A drop piece is needed between a water block on a drone's arm and the spray nozzle below it. Datum: the block's flat underside, z up.

1. The block has a G1/8 thread, 13.5 mm deep, with a 13 mm recess round its mouth. The O-ring in that recess must be covered and pressed flat.
2. The nozzle's sealing face must lie at z = -50. The nozzle screws in with a male G1/8 thread 6 mm long.
3. Liquid at up to 7 bar passes through; the nozzle takes about 0.6 litres a minute.
4. The piece must be tightened with a common spanner when the nozzle is off. It hangs where it may be knocked, and it should be light.
5. It is exposed to farm chemicals and washing water.
6. Yearly need: 600.

Everything but the spanner flats is round about one axis, so it is a turned piece of anodised 6061-T6.

The threaded end is 12 mm long, shorter than the block's 13.5 mm, so the shoulder always seats first. A 2 mm relief under the thread lets it screw right home. The shoulder is 16 mm across and covers the 13 mm recess by 1.5 mm all round.

Water enters through a 4 mm bore, ample for 0.6 l/min. From the lower end an 8.8 mm hole, the G1/8 tapping size, goes 40 mm up. Only the first 8 mm is threaded; the rest saves about 4 g at the arm's end. The wall is still 3.6 mm at the 16 mm neck and 4.6 mm in the 18 mm body. The weakest place in a knock is the relief, with 2.2 mm of wall.

Two flats 16 mm apart and 8 mm high at the lower end take the spanner.

CAD program (build123d, mm):

```python
"""Nozzle stem."""

import math
from build123d import *

DRILL_POINT = 140
G18_D = 9.73
G18_CORE = 8.8
WATER_D = 4
PORT_THREAD = 8
STEM_L, STEM_D, STEM_NECK_D, STEM_NECK_L = 50, 18, 16, 22
STEM_THREAD, STEM_BORE_L = 12, 40
STEM_FLATS, STEM_FLATS_L = 16, 8  # for a spanner
UP = (Align.CENTER, Align.CENTER, Align.MIN)


def tan(degrees):
    return math.tan(math.radians(degrees))


def turned(profile):
    """A solid of revolution about z through the (radius, height) points."""
    with BuildPart() as solid:
        with BuildSketch(Plane.XZ):
            Polygon(*profile, align=None)
        revolve(axis=Axis.Z)
    return solid.part


def tapped(d, core, thread, depth):
    """A blind tapped hole from z = 0 down."""
    return turned([(0, 0), (0, -depth - core / 2 / tan(DRILL_POINT / 2)), (core / 2, -depth), (core / 2, -thread), (d / 2, -thread), (d / 2, 0)])


STEM_RELIEF_D, STEM_RELIEF = G18_D - 1.4, 2
STEM_TIP = [(STEM_RELIEF_D / 2, STEM_THREAD), (G18_D / 2, STEM_THREAD - 0.7)]
STEM_OUTSIDE = [(STEM_NECK_D / 2, 0), (STEM_NECK_D / 2, -STEM_NECK_L), (STEM_D / 2, -STEM_NECK_L - 1)]

relief = [(G18_D / 2, STEM_RELIEF), (STEM_RELIEF_D / 2, STEM_RELIEF), (STEM_RELIEF_D / 2, 0)]
with BuildPart() as stem:
    add(turned([(WATER_D / 2, STEM_THREAD)] + STEM_TIP + relief + STEM_OUTSIDE + [(STEM_D / 2, -STEM_L), (WATER_D / 2, -STEM_L)]))
    with Locations(Location((0, 0, -STEM_L), (180, 0, 0))):
        add(tapped(G18_D, G18_CORE, PORT_THREAD, STEM_BORE_L), mode=Mode.SUBTRACT)
    with Locations((0, 0, -STEM_L)), GridLocations(STEM_FLATS + 2, 0, 2, 1):
        Box(2, STEM_D, STEM_FLATS_L, align=UP, mode=Mode.SUBTRACT)

result = stem.part
```
